- Second step of a servo's gear train: takes the torque of the wheel below it and drives the next wheel.
- Datum: the bush face under that wheel, on the axis of a fixed 2 mm h6 pin on which both turn.
- Wheel that drives it: 0 to 1.1 mm high, bore 3 mm. The two must turn as one.
- Wheel that it drives, 4:1: 48 teeth, module 0.3, shift −0.3, axis 9 mm away, teeth from 1.6 to 3.0 mm.
- Another compound gear turns on the same pin and stands on this part at 3.5 mm.
- A large wheel, underside at 3.5 mm, comes within 2.2 mm of the pin's axis.
- 0.06 N·m at stall, 3,320 rpm running free, in grease.
- Quantity: 30,000 a year.

At 4:1 against 48 teeth this pinion has 12 teeth. Twelve teeth would be undercut without a profile shift of (17 − 12) / 17 = 0.29, so it gets 0.3. It is turned and hobbed in 16MnCr5 and hardened, since it runs fast on a hard pin.

- The teeth are 1.9 mm long and end at 3.0 mm. Their tips are 4.29 mm across, only 0.05 mm short of the large wheel's reach, so they must stop below it.
- A plain collar, 3 mm across and 0.5 mm high, carries the gear above.
- Below the teeth a 1.1 mm long seat of 3.02 mm is pressed into the wheel's 3 mm bore. Pinion and wheel are cut apart, so the hob can run out freely.
- The bore is reamed to 2.03 mm, 0.03 mm over the pin. It leaves 0.5 mm of steel under the tooth roots.

The model, in build123d:

```python
"""First pinion. z = 0 is the underside of the teeth, 1.1 mm above the bush face."""

import math
from collections import namedtuple
from build123d import *

UP = (Align.CENTER, Align.CENTER, Align.MIN)
Gear = namedtuple("Gear", "module teeth shift face addendum backlash")
PRESSURE_ANGLE, TOPPED = 20, 0.85
FAST_BACKLASH = 0.05
FIRST_WHEEL = Gear(0.3, 50, -0.4, 1.1, 1, FAST_BACKLASH)
FIRST_PINION = Gear(0.3, 12, 0.3, 1.9, TOPPED, 0)
PRESS = 0.02
GEAR_GAP = 0.5
GEAR_BREAK = 0.1
FIRST_SEAT = 3
COLLAR_D, COLLAR_L = 3, GEAR_GAP  # the gear above stands on this plain collar, so the teeth end below the large wheel
PIN_BORE = 2.03  # reamer; the pinion runs on the plain h6 pin


def tip_d(gear):
    return gear.module * (gear.teeth + 2 * gear.addendum + 2 * gear.shift)


def root_d(gear):
    return gear.module * (gear.teeth - 2.5 + 2 * gear.shift)


def level(z):
    return Plane.XY.offset(z)


def toothed(gear, z=0):
    """Outline of an involute gear with a tooth on +x."""
    pressure = math.radians(PRESSURE_ANGLE)
    pitch_r, root_r, tip_r = gear.module * gear.teeth / 2, root_d(gear) / 2, tip_d(gear) / 2
    base_r = pitch_r * math.cos(pressure)
    thick = gear.module * (math.pi / 2 + 2 * gear.shift * math.tan(pressure)) - gear.backlash

    def half_angle(r):
        roll = math.acos(min(base_r / r, 1))
        return thick / (2 * pitch_r) + math.tan(pressure) - pressure - math.tan(roll) + roll

    def at(r, angle):
        return r * math.cos(angle), r * math.sin(angle)

    radii = [root_r + (tip_r - root_r) * k / 5 for k in range(6)]
    step = 2 * math.pi / gear.teeth
    with BuildSketch(level(z)) as outline:
        with BuildLine():
            for k in range(gear.teeth):
                rising = [at(r, k * step - half_angle(r)) for r in radii]
                falling = [at(r, k * step + half_angle(r)) for r in reversed(radii)]
                Spline(rising)
                ThreePointArc(rising[-1], at(tip_r, k * step), falling[0])
                Spline(falling)
                ThreePointArc(falling[-1], at(root_r, (k + 0.5) * step), at(root_r, (k + 1) * step - half_angle(root_r)))
        make_face()
    return outline.sketch


gear = FIRST_PINION
seat = FIRST_SEAT
seat_l = FIRST_WHEEL.face
press = PRESS
collar_l = COLLAR_L

with BuildPart() as blank:
    with Locations((0, 0, -seat_l)):
        Cylinder((seat + press) / 2, seat_l, align=UP)
    chamfer(blank.edges().group_by(Axis.Z)[0], GEAR_BREAK)
    extrude(toothed(gear), gear.face)
    if collar_l:
        with Locations((0, 0, gear.face)):
            Cylinder(COLLAR_D / 2, collar_l, align=UP)
    Hole(PIN_BORE / 2)

result = blank.part
```
